Please design the piece that ties a stack of weight plates to its shaft, in a toy that gets dropped on its nose. We need 50,000 a year.

Datum: the rear face of the stack, with x forward. The stack is 6.4 mm thick, and its plates have 2.55 mm holes. The shaft is 1.5 mm across up to x = 1.8 and has a knurl of 1.6 mm from there to its end at x = 7.3. It is pressed in from behind.

Behind the stack a fixed brass bush ends at x = -0.6 in a flat ring, 2.0 to 2.6 mm across. Your piece runs against that ring and must leave 0.2 mm of end float.

A fall puts 100 N rearward on the front of the piece. The weight turns at up to 3,000 rpm and pulls sideways with 3.7 N. The plates must stay clamped for the toy's life.

One tubular rivet does three jobs: it clamps the plates, holds the shaft and takes the thrust. Brass C260 is ductile enough to be headed, pierced and then flared behind the stack.

The body is 2.6 mm across, 0.05 mm over the plates' holes, so it grips them. The bore is 1.55 mm for the 1.6 mm knurl.

In front, a head of 3.6 × 0.9 mm ends flush with the shaft at x = 7.3, its edge rounded by 0.4 mm. Behind, the tail is flared to a rim of 3.3 × 0.4 mm. That thickness leaves the 0.2 mm float to the bush.

In a fall, 100 N passes down the tube, whose section is 3.4 mm², at 29 MPa. It goes into the bush through a ring of 2.2 mm² at 46 MPa. Both are low for brass, and the shaft's press fit isn't asked to carry the blow.

The model, in CadQuery:

```python
"""Weight hub. z runs forward from the front face of the stack, so the brief's x is z + 6.4."""

import cadquery as cq

PRESS = 0.05  # a knurled seat is this much larger than its hole
EDGE = 0.2
HUB_SEAT_D = 1.6
PLATE_T = 1.6
PLATES = 4
WEIGHT_HUB_D, WEIGHT_HUB_HEAD, WEIGHT_HUB_RIM = 2.6, (3.6, 0.9), (3.3, 0.4)
STACK = PLATES * PLATE_T

bore = HUB_SEAT_D - PRESS
hub = (
    cq.Workplane("XY")
    .circle(WEIGHT_HUB_HEAD[0] / 2)
    .extrude(WEIGHT_HUB_HEAD[1])
    .faces(">Z")
    .edges()
    .fillet(2 * EDGE)
    .faces("<Z")
    .workplane()
    .circle(WEIGHT_HUB_D / 2)
    .extrude(STACK)
    .faces("<Z")
    .workplane()
    .circle(WEIGHT_HUB_RIM[0] / 2)
    .extrude(WEIGHT_HUB_RIM[1])
    .faces("<Z")
    .workplane()
    .hole(bore)
)

result = hub
```
